Please design the spacer between a castor arm and the stiff cross bar screwed beneath it.

The arm's underside and the bar's top are flat and parallel. Four M10 screws come up through the bar into the arm, in a rectangle 28 × 50 mm, the 50 running along the bar. The bar is 60 wide, its edges 15 and 17 mm from the screw rows.

The arm swings between two fixed cheeks whose inner faces are 96 apart, centred on the screws. The cheeks reach 9.5 mm below the arm's underside, and the bar passes under one of them. As the arm swings, the bar rises there by up to 0.7 mm.

The joint passes 470 N m, tilting the bar about its length. Two per truck, so 400 a year.

The bar must hang clear of the cheek, and the joint must not give. The cheek and the swing together take 9.5 + 0.7 = 10.2 mm. A 15 mm plate leaves 4.8 mm for weld, paint and dirt.

It is a solid block, not four sleeves, because the 470 N m tries to rock the bar over screw rows only 28 mm apart: 470 / 0.028 = 16.8 kN, or 8.4 kN a screw. A full face under the clamp keeps the joint from rocking.

The outline is 60 × 84 mm with 4 mm corners. It covers the bar's width and stays 6 mm from each cheek. The four holes are 11 mm, the normal clearance for M10. S355 plate is laser cut and drilled in a jig.

The model, in FreeCAD:

```python
"""Anti-roll packer. Sets the bar down clear of the swing cheeks.

x is the truck's own: the middle of the four screws is at x = -139, y = 0. The bar runs along y, and its top is at z = 0.
"""

import FreeCAD as App
import Part
from FreeCAD import Vector

CLEAR = {3: 3.4, 4: 4.5, 5: 5.5, 6: 6.6, 8: 9, 10: 11, 12: 13.5, 16: 17.5, 22: 22.5}
CASTOR_AT = (95, 258)
ROLL_BAR_X = (-168, -108)
ROLL_BAR_HALF = 300
ROLL_PAD_T = 15


def grid(us, vs):
    return [(u, v) for u in us for v in vs]


def block(x0, x1, y0, y1, z0, z1, r=0):
    box = Part.makeBox(x1 - x0, y1 - y0, z1 - z0, Vector(x0, y0, z0))
    if not r:
        return box
    upright = [e for e in box.Edges if e.BoundBox.ZLength > (z1 - z0) / 2]
    return box.makeFillet(r, upright)


def holes(shape, start, end, d, places=((0, 0),)):
    return shape.cut([Part.makeCylinder(d / 2, end - start, Vector(x, y, start)) for x, y in places])


ROLL_BAR_SCREWS = grid((-153, -125), (-25, 25))  # in each swing arm

packer = block(*ROLL_BAR_X, CASTOR_AT[1] - ROLL_BAR_HALF, ROLL_BAR_HALF - CASTOR_AT[1], 0, ROLL_PAD_T, 4)
packer = holes(packer, 0, ROLL_PAD_T, CLEAR[10], ROLL_BAR_SCREWS)

result = packer
Part.show(result)
```
